An emergency stop and a signal tower have to stand on the top rail of a tug. Design the plate that carries both.

The rail is a 28 mm pipe across the tug. Measure x outward from the tug's middle and y rearward from the rail's axis. The plate lies on top of the rail and is held by two pipe saddles, at x 142 and 165, with M5 screws 27 mm ahead of and behind the axis.

The stop box takes M4 screws from below at (142, 43) and (188, 41), and its 15 mm cable gland comes down at (216, 37). The tower's pole has an M18 thread and stands at (278, 62); its top is 372 mm above the plate. Beyond x 213 a clamp joint rises above the rail's top and reaches 16 mm behind the axis.

Reckon with a 40 N knock at the tower's top. 300 a year, indoors.

Both devices stand at one height, so this is a flat plate with no folds, laser-cut from S235.

Its shape follows the clamp joint. Over the rail the plate ends at x 207, 6 mm before the joint. From there an arm runs outward behind it, starting 20 mm behind the rail's axis and so 4 mm clear, and widens round the tower's pole.

The tower sets the thickness. A 40 N knock gives 40 × 0.375 = 15 N m. The weakest place is beside the gland's 16 mm hole, where 18 mm of the 34 mm arm is left. At 6 mm thick that means about 140 MPa; at 5 mm it would be 200, too close to yield.

The saddle holes are tapped M5 in the plate, so no nuts lie under the stop box. The other holes are plain clearance, 18.5 mm for the pole. Corners are rounded to 4 mm, and the plate is powder-coated with its threads masked.

The model, in CadQuery:

```python
"""Mast plate. Carries the stop button and the signal tower on the tug's top rail.

Here the rail's axis lies at y = 120, so y is 120 more than in the brief; z = 0 is the plate's underside.
"""

import cadquery as cq

SIDES = (-1, 1)
CLEAR = {3: 3.4, 4: 4.5, 5: 5.5, 6: 6.6, 8: 9}  # clearance holes
SADDLE_HOLE = 27
RACK_Y = 120
MAST_T = 6
MAST_SADDLE_X = (142, 165)
STOP_AT = (180, 135)
STOP_SCREWS = ((-38, 28), (8, 26))
STOP_CABLE = (36, 22)
TOWER_AT = (278, 182)
POLE_D = 18

x0, x1, y0, y1 = STOP_AT[0] - 51, TOWER_AT[0] + 18, RACK_Y - 37, TOWER_AT[1] + 18

result = (
    cq.Workplane("XY")
    .polyline([(x0, y0), (x0 + 78, y0), (x0 + 78, RACK_Y + 20), (x1, RACK_Y + 20), (x1, y1), (x1 - 40, y1), (x1 - 66, y1 - 26), (x0, y1 - 26)])
    .close()
    .extrude(MAST_T)
    .edges("|Z")
    .fillet(4)
    .faces(">Z")
    .workplane(origin=(0, 0, MAST_T))
    .pushPoints([(x, RACK_Y + s * SADDLE_HOLE) for x in MAST_SADDLE_X for s in SIDES])
    .hole(5)
    .pushPoints([(STOP_AT[0] + x, STOP_AT[1] + y) for x, y in STOP_SCREWS])
    .hole(CLEAR[4])
    .pushPoints([(STOP_AT[0] + STOP_CABLE[0], STOP_AT[1] + STOP_CABLE[1])])
    .hole(16)
    .pushPoints([TOWER_AT])
    .hole(POLE_D + 0.5)
)
```
